- Holds the foot of a water cannon from below, inside a robot's hull, and joins it to the feed pipe.
- Datum: the flange's upper face.
- A stainless pipe end of 93.9 outside passes through it, from 18 below to 65 above. The cannon's foot slides over its top with an O-ring.
- Six M12 studs on a 145 circle come down through deck and foot. They are set in thread lock, which also keeps water from running down their threads into the hull.
- A foam ring, 110 inside and 180 outside, seals the upper face against the deck. Steel spacers round the studs, 24 outside and 2 thick, set the gap and take the clamping.
- Loads: 1,500 N of recoil 278 above the face, and at 10 bar the water lifts the foot off the pipe with 6.9 kN.
- Nobody can hold a nut below it once the deck is on.
- Damp. 60 a year.

The studs must find their threads here, since no nut can be held. I cut a plain ring from 12 mm stainless 304 by laser and tap six M12 holes right through. The stainless pipe end is welded in; the bore of 94.3 leaves 0.4 for it.

The recoil gives 1,500 × 0.278 = 417 N m, so the worst stud pulls 4 × 417 / (6 × 0.145) = 1.9 kN. The water adds 6.9 / 6 = 1.15 kN. I design for 3.1 kN.

Twelve millimetres give each stud an engagement of one diameter, nearly seven turns. From the pipe's wall to the stud circle the lever is 25.5, so one sixth of the ring bends with 79 N m. Over 49 × 12² / 6 = 1,180 mm³ that is 67 MPa, without counting the deck's support.

The outside is 180, the same as the foam ring, so the ring is backed all over. It leaves 11.5 of metal outside the threads.

The part in CadQuery (millimetres):

```python
"""Feed flange. Its lower face is z = 0; the datum, its upper face, is z = 12."""

import cadquery as cq

THICK_PLATE = 12
FOOT_D = 180
FOOT_CIRCLE = 145

flange = cq.Workplane("XY").circle(FOOT_D / 2).circle(94.3 / 2).extrude(THICK_PLATE)

# threads are plain, at the major diameter
flange = (
    flange.faces(">Z")
    .workplane(origin=(0, 0, THICK_PLATE))
    .polarArray(FOOT_CIRCLE / 2, 0, 360, 6)
    .hole(12)
)

result = flange
```
